- Carries an air gripper on a robot's tool flange. Datum: flange axis and face, y up.
- Flange: ISO 9409-1-31.5-4-M5, Ø40, recess Ø20 H7, four M5 on Ø31.5 at 45°, pin hole Ø5 H7 x 6 on the same circle at the top, for a pin 10 long.
- Gripper: base 44 x 26, M3 threads in its back on 35 x 17. Two air fittings at x = 16 stand 3.5 above its top edge. It goes on first; the flange screws must then still be reachable from the front.
- Gripper below the flange axis, as close as that allows, since its offset loads the last joint.
- Load: 2 kg held 67 mm in front of the gripper's base; twelve times its weight in a crash.
- Also carried: a hose clip on the front, one M3 at (-4, 5), and a plug bracket on the lower edge, two M3 at x = ±6.5.
- The hand must return to the same place when refitted.

The flange screws decide the layout. Their heads sit in Ø9.5 counterbores that reach down to y = -15.9, so the gripper must stay below that, and so must the air fittings on its top edge. With its centre at y = -32.5 the edge lies 3.6 mm lower and the fittings 0.1 mm, and the 2 kg load puts only 0.65 N m on the last joint.

The plate is milled from 6061 flat bar 50 x 12, since it is 11 thick with its spigot. The plate itself is 8 thick and 46 wide, reaching from y = -46 to 21. At the upper gripper screws about 34 mm of full section remains, so 20 N at 75 mm gives some 4 MPa, and 50 in a crash. The thickness is really needed for the sunk heads and for the M3 threads in the lower edge.

A spigot, Ø19.96 x 3, centres the plate and the Ø5 pin sets its angle. The pin's hole is blind, so the pin cannot creep out forward. The gripper screws come from the back, outside the flange, and are sunk so that the back stays smooth. Beside the flange the outline narrows.

The part in CadQuery (millimetres):

```python
"""Hand plate."""

import math
import cadquery as cq

DRILL_POINT, TAP_RUN_OUT, REAM_RUN_OUT, REAM_STOCK = 140, 3, 1, 0.2  # degrees, pitches, mm, mm
M3_PITCH, M3_TAP_DRILL = 0.5, 2.5
M3_CLEARANCE, M5_CLEARANCE = 3.4, 5.5
LEAD_IN = 0.5
SPIGOT_PLAY = 0.04
TOOL_RECESS = (20, 8)
TOOL_CIRCLE = 31.5
PIN_D = 5
PIN_DEPTH, DOWEL_LENGTH = 6, 10
HAND_THICK, HAND_WIDTH, HAND_DROP, HAND_CORNER, HAND_SPIGOT = 8, 46, 46, 6, 3
HAND_SIDE = [(HAND_WIDTH / 2 - HAND_CORNER, HAND_CORNER - HAND_DROP, HAND_CORNER), (HAND_WIDTH / 2 - 3, -5, 3), (10, 13, 8)]  # it narrows beside the flange
HAND_PLATE = HAND_SIDE + [(-x, y, radius) for x, y, radius in HAND_SIDE[::-1]]
GRIPPER_Y = -32.5
HAND_CLIP_SCREW = (-4, 5)
PLUG_BRACKET_SCREWS = [(-6.5, 0), (6.5, 0)]
HAND_GRIP, GRIPPER_GRIP = 3, 4.5


def outline(rounds):
    """A closed profile of arcs (x, y, radius), anticlockwise, and their tangents."""
    normals = []
    for (x0, y0, r0), (x1, y1, r1) in zip(rounds, rounds[1:] + rounds[:1]):
        turn = math.atan2(y1 - y0, x1 - x0) - math.acos((r0 - r1) / math.hypot(x1 - x0, y1 - y0))
        normals.append(cq.Vector(math.cos(turn), math.sin(turn)))
    profile = cq.Workplane("XY")
    for i, (x, y, radius) in enumerate(rounds):
        centre, before, after = cq.Vector(x, y), normals[i - 1], normals[i]
        start = (centre + before * radius).toTuple()[:2]
        middle = (centre + (before + after).normalized() * radius).toTuple()[:2]
        end = (centre + after * radius).toTuple()[:2]
        profile = profile.lineTo(*start) if i else profile.moveTo(*start)
        profile = profile.threePointArc(middle, end)
    return profile.close()


def blind_holes(plane, d, depth, drill, drill_depth, spots):
    """Tapped or reamed holes, with the deeper pilot hole and its drill point."""
    point = drill / 2 / math.tan(math.radians(DRILL_POINT / 2))
    hole = (
        cq.Workplane("XZ")
        .polyline([
            (0, 0),
            (d / 2, 0),
            (d / 2, -depth),
            (drill / 2, -depth),
            (drill / 2, -drill_depth),
            (0, -drill_depth - point),
        ])
        .close()
        .revolve(360, (0, 0), (0, 1))
        .val()
    )
    return cq.Workplane(plane).pushPoints(spots).eachpoint(lambda spot: hole.moved(spot), True)


def tapped_m3(plane, depth, spots):
    return blind_holes(plane, 3, depth, M3_TAP_DRILL, depth + TAP_RUN_OUT * M3_PITCH, spots)


top = cq.Plane(origin=(0, 0, HAND_THICK), xDir=(1, 0, 0), normal=(0, 0, 1))
pin_seat = cq.Plane(origin=(0, TOOL_CIRCLE / 2, 0), xDir=(1, 0, 0), normal=(0, 0, -1))
gripper_side = cq.Plane(origin=(0, GRIPPER_Y, 0), xDir=(1, 0, 0), normal=(0, 0, -1))
lower_edge = cq.Plane(origin=(0, -HAND_DROP, HAND_THICK / 2), xDir=(1, 0, 0), normal=(0, -1, 0))

spigot = (
    cq.Workplane("XY")
    .circle((TOOL_RECESS[0] - SPIGOT_PLAY) / 2)
    .extrude(-HAND_SPIGOT)
    .edges("<Z")
    .chamfer(LEAD_IN)
)
hand = outline(HAND_PLATE).extrude(HAND_THICK).union(spigot)

# tool flange screws
hand = (
    hand.copyWorkplane(cq.Workplane(top))
    .polarArray(TOOL_CIRCLE / 2, 45, 360, 4)
    .cboreHole(M5_CLEARANCE, 9.5, HAND_THICK - HAND_GRIP)
)

# blind, so that the dowel is shut in
pin_depth = DOWEL_LENGTH - PIN_DEPTH + 0.5
hand = hand.cut(blind_holes(pin_seat, PIN_D, pin_depth, PIN_D - REAM_STOCK, pin_depth + REAM_RUN_OUT, [(0, 0)]))

# gripper screws
hand = (
    hand.copyWorkplane(cq.Workplane(gripper_side))
    .rarray(35, 17, 2, 2)
    .cboreHole(M3_CLEARANCE, 6, HAND_THICK - GRIPPER_GRIP)
)

# clip and plug bracket screws
hand = hand.cut(tapped_m3(top, 6.5, [HAND_CLIP_SCREW]))
hand = hand.cut(tapped_m3(lower_edge, 6, PLUG_BRACKET_SCREWS))

result = hand
```
